Moist gas leaves a heated, foil-sealed vial through this needle, round a thinner one that brings dry gas in. Distances are downward from the nozzle body's underside, with the needle fully in.

- Inner needle: 1.6 mm across, on the same axis. It runs on below this one and pierces the foil first.
- Body: a 3.55 mm seat at least 4 mm deep, for brazing.
- Foil at 11.5 mm; gas must enter just below it, within the glass neck (10 mm bore).
- A lip seal for a 3.5 mm rod sits at 6 to 8 mm. Its lip is 3.2 mm when relaxed, and the needle enters it afresh each stroke.
- A plate with a 6 mm hole lies 3.5 mm from the body, and can come up to 1.5 mm from it at the end of its slide.
- No loose piece of foil may be cut out.
- 200 mL/min of gas; 120 N of thrust in a jam.
- 100 a year.

An open tube would punch a disc out of the foil and then block. So the nose is closed round the inner needle: a cone from 2.1 to 3 mm that only widens the hole already there.

The gas enters by four 1 mm ports, 16 mm below the body and so about 4.4 mm under the foil. They lie in a 3 mm neck, which passes inside the relaxed 3.2 mm lip, so their edges don't scrape it. A 2 mm ramp then opens the lip to the 3.5 mm shank.

The neck's 2.2 mm bore leaves 1.8 mm² round the inner needle, and 200 mL/min passes at about 2 m/s. At the ports some 1.6 mm² of steel remains, so 120 N makes 75 MPa.

A collar, 7 x 1 mm, stands the needle square on the body, and a 4 mm spigot centres it. It is turned from stainless bar; the ports are drilled in a jig.

The model, in build123d:

```python
"""Outer needle. About the tip of its nose."""

from build123d import *

RIGHT = (1, 0, 0)


def seat(x, y, z, way):
    """A place on a face, with its z along the face's outward normal."""
    return Location(Plane((x, y, z), x_dir=(1, 0, 0) if abs(way[0]) < 1e-9 else (0, 0, 1), z_dir=way))


OUTER_NEEDLE, INNER_NEEDLE = (3.5, 2.7, 19.5), (1.6, 0.15, 48)  # diameter, bore and reach under the body; diameter, wall and length
NEEDLE_NOSE, NEEDLE_NECK, NEEDLE_RAMP = (2.1, 2), (3, 2.2, 5), 2  # the nose's tip and length; the neck's diameter, bore and end; the cone up to the shank
NEEDLE_PORTS, NEEDLE_PORT = 4, (1, 3.5)  # diameter and height: wet gas leaves 4.4 under the foil, dry gas enters 23 under it
NEEDLE_COLLAR, NEEDLE_SPIGOT = (7, 1), 4  # the collar stands it square on the body, and the spigot centres it
INNER_HOLE = INNER_NEEDLE[0] + 0.1


def boss(d, z, *places, mode=Mode.ADD):
    """A cylinder between two heights, at each place."""
    with Locations(*(places or [(0, 0)])):
        with Locations((0, 0, sum(z) / 2)):
            Cylinder(d / 2, abs(z[1] - z[0]), mode=mode)


def bore(d, z, *places):
    boss(d, z, *places, mode=Mode.SUBTRACT)


def outline(plane, corners, radii=()):
    """A polygon; radii rounds the corners of those numbers."""
    with BuildSketch(plane) as shape:
        with BuildLine():
            Polyline(*corners, close=True)
        make_face()
        for k, radius in dict(radii).items():
            fillet(shape.vertices().sort_by_distance((*corners[k], 0))[0], radius)
    return shape.sketch


def turned(corners, radii=()):
    """Half a section for a revolve about z, from (diameter, z)."""
    return outline(Plane.XZ, [(d / 2, z) for d, z in corners], radii)


(d, wide, reach), (tip, nose), (neck, narrow, end), (collar, thick) = OUTER_NEEDLE, NEEDLE_NOSE, NEEDLE_NECK, NEEDLE_COLLAR
(port, port_z), top = NEEDLE_PORT, reach + NEEDLE_SPIGOT
with BuildPart() as needle:
    revolve(turned([(0, 0), (tip, 0), (neck, nose), (neck, end), (d, end + NEEDLE_RAMP), (d, reach - thick), (collar, reach - thick), (collar, reach), (d, reach), (d, top), (0, top)]), Axis.Z)
    bore(INNER_HOLE, (0, top))
    for size, floor in ((narrow, port_z - port), (wide, end + NEEDLE_RAMP)):
        revolve(turned([(0, floor - 0.3 * size), (size, floor), (size, top), (0, top)]), Axis.Z, mode=Mode.SUBTRACT)
    bore(port, (0, d), *[Rot(0, 0, 360 * k / NEEDLE_PORTS) * seat(0, 0, port_z, RIGHT) for k in range(NEEDLE_PORTS)])

result = needle.part
```
